Job: guide and seal the 50 mm chromed rod where it leaves an 80 mm cylinder.

The gland screws into a steel collar, M85 × 2, 98 mm outside. The collar's outer face is the datum. The barrel's end lies 25 mm below it, and the gland may enter the bore by 20 mm. Seals to be housed: a U-cup 50 × 58 × 6, a press-in wiper 50 × 58 × 5, and for the bore an O-ring 75 × 3 with a 1.5 mm back-up ring. Pressure reaches 250 bar, and the piston may land on the inner end with 126 kN. The rod moves at up to 36 mm/s and brings dust with it. Fitters must get it out with a pin spanner. 60 a year.

The rod slides directly in this piece, so I choose cast iron: it runs well on chrome with a film of oil, and no separate guide bush is needed. It is turned all over.

The bore is 50.1 mm. The U-cup's groove lies 15 mm below the datum, with 20 mm of guide outside it and over 20 mm inside, so the rod is held on both sides of its seal. The wiper sits in a 58 mm recess at the outer face.

A 98 mm flange, 10 mm thick, stops on the collar. Below it come the thread, 17 mm of it, and a 79.8 mm nose whose groove holds the O-ring and its back-up ring. At 126 kN the thread is sheared by about 57 MPa, taking half its length as metal. Two 5 mm holes in the flange take the pin spanner.

The model, in CadQuery:

```python
"""Gland 80. Its flange lies below z = 0; above are the thread and the nose with its O-ring and back-up ring. Inside are the wiper's seat and the rod seal's groove."""

import cadquery as cq

GLAND_NOSE = 20
GLAND_THREAD = 25
GLAND_FLANGE = 10
SEAL_GROOVE = 6
ROD_GROOVE_AT = 15
BACK_UP_T = 1.5
ROD, BARREL, ROD_PLAY = {90: 50, 80: 50, 50: 35}, {90: 110, 80: 90, 50: 60}, 0.1  # by the bore


def turned(*profile):
    """A piece of revolution about z, from its half section as (diameter, z)."""
    return (
        cq.Workplane("XZ")
        .polyline([(d / 2, z) for d, z in profile])
        .close()
        .revolve(360, (0, 0), (0, 1))
    )


def groove(face, floor, z, width=SEAL_GROOVE):
    return [(face, z), (floor, z), (floor, z + width), (face, z + width)]


bore = 80
spanner_holes = True

rod, thread, nose, flange, end = ROD[bore], bore + 5, bore - 0.2, BARREL[bore] + 8, GLAND_THREAD + GLAND_NOSE
guide = rod + ROD_PLAY
gland = turned(
    (rod + 9, -GLAND_FLANGE), (flange - 3, -GLAND_FLANGE), (flange, 1.5 - GLAND_FLANGE), (flange, 0), (thread - 3, 0), (thread - 3, 5), (thread, 5),
    (thread, GLAND_THREAD - 3), (nose, GLAND_THREAD - 0.5), *groove(nose, bore - 4.8, end - 12 - BACK_UP_T, 4 + BACK_UP_T), (nose, end - 2), (nose - 2, end),
    (guide + 2, end), (guide, end - 1), *groove(guide, rod + 8, ROD_GROOVE_AT)[::-1],
    (guide, 5 - GLAND_FLANGE), (rod + 8, 5 - GLAND_FLANGE), (rod + 8, 0.5 - GLAND_FLANGE),
)
if spanner_holes:
    spanner_hole = turned((0, 0), (5, 0), (5, 5), (0, 6.5)).val()
    gland = gland.cut(
        cq.Workplane("XY", origin=(0, 0, -GLAND_FLANGE))
        .polarArray((flange - 15) / 2, 0, 360, 2)
        .eachpoint(lambda loc: spanner_hole.moved(loc), True)
    )

result = gland
```
